This part closes the top of a robot's column and carries the lift drive. Datum: the column's axis and top face, x to the rear.

- Column: a tube of 250 mm (x) by 300 mm (y), with side ears out to y ±186. M10 bolts at x -3 and 93, y ±168.
- Worm gearbox: four M10 screws from below, 120 x 90 mm apart about x -100, y -150.
- Shaft bearing on packing: two M14 bolts from above, 121 mm apart along x, about x -100, y 67. The packing is 45 mm wide.
- Four chain runs pass through at x -146 and -54, y ±30, each 16 mm (x) by 19 mm (y).
- Chain hood: four M5 screws at ±83, ±25 about x -100, y 0.
- Bellows frame below: two M5 screws at x -202, y ±148.
- Load: the chains pull down with 4 kN, midway between y ±30.
- 120 machines a year.

Everything on top of the column has to share one flat face, so one plate carries it all. It is 15 mm S235, laser-cut and then drilled and tapped in a jig.

The chains pull at y 0, between gearbox and bearing, which stand 217 mm apart. The gearbox takes 4 x 67 / 217 = 1.2 kN and the bearing 2.8 kN. The plate is thick enough to hold the M14 threads of the bearing, so no nuts are needed inside the tube.

It measures 340 x 396 mm. At the front it overhangs the column by 87 mm, for the gearbox's front feet, the outer chains and the bellows. On the gearbox's side it runs to y -210, 15 mm past the outer screws.

The chain window is 140 x 86 mm. It leaves about 3 mm beside the chains and 16 mm ahead of and behind them. It can't be wider, as the bearing's packing begins 1.5 mm from its edge.

CAD program (OpenSCAD, mm):

```openscad
// Head plate.

$fn = 96;

CLEAR_10 = 11;  // ISO 273, medium
COLUMN_Y = 150;
FRONT_X = -212;
EAR_W = 36;
EAR_BOLTS_X = [-3, 93];
HEAD_X = [FRONT_X, 128];
HEAD_Y = [-210, COLUMN_Y + EAR_W];
HEAD_T = 15;
HEAD_BOLTS = grid(EAR_BOLTS_X, both(COLUMN_Y + EAR_W / 2));
SHAFT_X = -100;
WORM_Y = -150;
WORM_FEET = grid(both(60), both(45));
TOP_BLOCK_BOLT_SPACING = 121;  // UCP206
TOP_BEARING_Y = 67;
TOP_BLOCK_BOLTS = grid(both(TOP_BLOCK_BOLT_SPACING / 2), [0]);
HEAD_WINDOW = [140, 86];
HOOD_SCREWS = grid(both(83), both(25));
BELLOWS_SCREWS = grid([-202], both(148));

function both(size) = [-size, size];

function grid(xs, ys) = [for (x = xs, y = ys) [x, y]];

module rounded_rectangle(size, radius) {
    offset(r = radius)
        square([size[0] - 2 * radius, size[1] - 2 * radius], center = true);
}

module rect(x, y, radius) {
    translate([(x[0] + x[1]) / 2, (y[0] + y[1]) / 2])
        rounded_rectangle([x[1] - x[0], y[1] - y[0]], radius);
}

module holes(diameter, points) {
    for (p = points)
        translate(p) circle(d = diameter);
}

module head_plate() {
    linear_extrude(height = HEAD_T)
        difference() {
            rect(HEAD_X, HEAD_Y, 6);
            holes(CLEAR_10, HEAD_BOLTS);
            translate([SHAFT_X, WORM_Y]) holes(CLEAR_10, WORM_FEET);
            holes(5, BELLOWS_SCREWS);
            translate([SHAFT_X, 0]) {
                rounded_rectangle(HEAD_WINDOW, 3);
                translate([0, TOP_BEARING_Y]) holes(14, TOP_BLOCK_BOLTS);
                holes(5, HOOD_SCREWS);
            }
        }
}

head_plate();
```
